- Pivot of a robot's elbow: a forearm swings between two side pieces, and the pivot also ties these together.
- Datum: the outer face of the inner side piece, in mm along the axis.
- From 0 to 10: the inner side piece, with a plain 8 bore.
- From 10 to 29: the forearm on two bearings of 8 bore, 5 wide, one at each end, with a 0.5 shim outside each.
- From 29 to 41: the outer side piece. It has an 8 bore, 6 deep, on its inner face and a countersunk hole for an M4 x 12 screw from outside.
- Load: 400 N across the axis, acting at 35.5 through a rod beside the forearm, when a visitor shoves the hand and the elbow is at its stop.
- Indoor use; it must come out for bearing changes. Four a year.

A headed pin, pulled in by the M4 screw, does both jobs. The shank is 8 mm to suit bores and bearings. It is 35 mm long, the exact sum of 10, 19 and 6, so its end seats on the floor of the outer bore as the head meets the inner side piece. The forearm's bearings are then held between shims without being crushed.

The head is 14 mm across and 2.5 mm thick, a 3 mm ledge round the bore. The far end has an M4 thread 8 mm deep, of which the screw uses 6.

The load acts outside the forearm, so the outer side piece takes 400 x 30.5/27 = 450 N. The outer bearing's middle lies 6 mm from that support's: 2.7 N m, or 56 MPa in the shank, so free-cutting 303 stainless is strong enough and needs no plating. Turned from bar in one setting, shank and shoulder come out square.

CAD program (FreeCAD, mm):

```python
"""Elbow pin."""

import FreeCAD as App
import Part
from FreeCAD import Vector

RUN_GAP = 0.5
FOREARM_W = 18
CHEEK_T = 10
FORK = FOREARM_W + 2 * RUN_GAP
PITCH = {2: 0.4, 2.5: 0.45, 3: 0.5, 4: 0.7, 5: 0.8, 6: 1, 8: 1.25}
LEAD = 0.5
Z = Vector(0, 0, 1)


def turned(*points):
    """Revolves a half section of (diameter, z); a third number is that corner's chamfer."""
    corners = [Vector(p[0] / 2, 0, p[1]) for p in points]
    section = []
    for i, (d, z, *size) in enumerate(points):
        corner = corners[i]
        if size:
            for neighbour in (corners[i - 1], corners[(i + 1) % len(corners)]):
                section.append(corner + (neighbour - corner).normalize() * size[0])
        else:
            section.append(corner)
    face = Part.Face(Part.makePolygon(section + section[:1]))
    return face.revolve(Vector(0, 0, 0), Z, 360)


def bore(body, points, along, d, depth):
    for p in points:
        body = body.cut(Part.makeCylinder(d / 2, depth, Vector(*p), along))
    return body


def blind_thread(body, points, along, size, depth):
    body = bore(body, points, along, size, depth)
    return bore(body, points, along, round(size - PITCH[size], 2), depth + 3 * PITCH[size])


ELBOW_BEARING = (8, 16, 5)
ELBOW_PIN_SEAT = 6

end = CHEEK_T + FORK + ELBOW_PIN_SEAT
pin = turned((0, -2.5), (14, -2.5, LEAD), (14, 0), (ELBOW_BEARING[0], 0), (ELBOW_BEARING[0], end, LEAD), (0, end))
pin = blind_thread(pin, [(0, 0, end)], Vector(0, 0, -1), 4, 8)

result = pin
Part.show(result)
```
